Inside the stage of a mask aligner, this body turns the wafer's lift shaft and passes vacuum to it. Datum: underside of its bearing, on the axis.

- Crossed roller bearing, bore 60, 13 mm wide; its inner ring, 73.7 mm outside, is clamped from below by a ring with four M3 screws on a 51 mm circle.
- Hardened shaft, 30 mm, sliding 5 mm in two preloaded ball guides, 40 mm outside and 14 mm long.
- Front, height 35: a hollow arm with an M8 stud 10 mm long, its 10 mm shoulder seated 34 mm from the axis. It brings vacuum to a slot in the shaft that spans heights 32.5 to 42.5 with the shaft up.
- Back, height 43: a key pin, 4 mm tip, M6 thread, 11 mm head seated at 30 mm. Right, height 43, 9 mm behind the axis: an M6 ball plunger, 14 mm long.
- A hand may push 20 N sideways at height 124.
- Room: 80 mm diameter, top at 71. No rubbing seals. 30 a year.

With rubbing seals ruled out, the bore itself has to hold the vacuum. Between the ball guides it is 30.05 mm, a gap of 0.025 mm a side, at full size from height 28 to 56. Bronze CuSn12 is chosen because a touch there won't score the hardened shaft.

The guides sit at heights 13 to 27 and 56 to 70, one just above the bearing and one at the top. With 43 mm between their centres, a 20 N push at the top loads the upper one with 20 x 104/43 = 48 N.

The outside is turned to 60 mm through the bearing, then 70 mm, so that the shoulder rests on the inner ring. The lower end stops 0.3 mm short of the ring's face, so the clamp ring bears on the bearing alone.

Arm and key pin get threaded cross holes with flat seats, and the plunger a threaded one too. One compromise remains: in the last 0.5 mm of the shaft's fall its slot runs out of the gap and leaks a little.

The part in CadQuery (millimetres):

```python
"""Rotor."""

import cadquery as cq

ROTOR_BEARING = (60, 90, 13)
ROTOR_BEARING_Z = 35
INNER_RING_SCREWS = (4, 51)
ROTOR_D = 70
ROTOR_H = 70
GUIDE_LEAD_D = 41
SHAFT_D = 30
BALL_GUIDE_Z = 48
BALL_GUIDE_D = 40
BALL_GUIDE_L = 14
SEAL_GAP = 0.05
KEY_Z = 78
KEY_D = 4
KEYWAY_FLOOR = 11
KEY_SEAT = 30
KEY_THREAD_L = 9
KEY_HEAD = (11, 5)
KEY_PLUNGER = (9, 9, KEY_Z)
BEARING_NIP = 0.3  # the bearing's inner ring stands so far below the rotor's end, so that the clamp ring bears on it alone
THETA_Z = 70
DETENT_D = 6


def drill(d, depth, face):
    """Holes into a face that looks along the workplane's normal."""
    return face.circle(d / 2).extrude(-depth)


def section(*points):
    """Half section of a turned piece, from diameters and heights."""
    return cq.Workplane("XZ").polyline([(d / 2, z) for d, z in points]).close()


bore, _, width = ROTOR_BEARING
roof, key = BALL_GUIDE_Z - ROTOR_BEARING_Z, KEY_Z - ROTOR_BEARING_Z
seal, low, high = SHAFT_D + SEAL_GAP, roof + BALL_GUIDE_L, ROTOR_H - BALL_GUIDE_L

rotor = section(
    (GUIDE_LEAD_D, BEARING_NIP), (bore - 1, BEARING_NIP), (bore, BEARING_NIP + 0.5), (bore, width),
    (ROTOR_D, width), (ROTOR_D, ROTOR_H), (BALL_GUIDE_D + 1, ROTOR_H), (BALL_GUIDE_D, ROTOR_H - 1),
    (BALL_GUIDE_D, high), (seal, high), (seal, low + 1), (seal + 1, low),
    (BALL_GUIDE_D, low), (BALL_GUIDE_D, roof), (GUIDE_LEAD_D, roof - 1),
).revolve(360, (0, 0, 0), (0, 1, 0))

screws, screw_circle = INNER_RING_SCREWS
rotor = rotor.cut(
    cq.Workplane("XY").polarArray(screw_circle / 2, 45, 360, screws).circle(3 / 2).extrude(10)
)

# the arm's thread, its seat and the vacuum passage
for d, depth in ((8, 14), (12, 1), (3, 22)):
    face = cq.Workplane("XZ", origin=(0, -ROTOR_D / 2, THETA_Z - ROTOR_BEARING_Z))
    rotor = rotor.cut(drill(d, depth, face))

for d, floor in ((KEY_HEAD[0] + 1, KEY_SEAT), (6, KEY_SEAT - KEY_THREAD_L - 1), (KEY_D, KEYWAY_FLOOR)):
    face = cq.Workplane("ZX", origin=(0, ROTOR_D / 2, key))
    rotor = rotor.cut(drill(d, ROTOR_D / 2 - floor, face))

for d, depth in ((8, 10), (DETENT_D, ROTOR_D / 2)):
    face = cq.Workplane("YZ", origin=(ROTOR_D / 2, KEY_PLUNGER[1], key))
    rotor = rotor.cut(drill(d, depth, face))

result = rotor
```
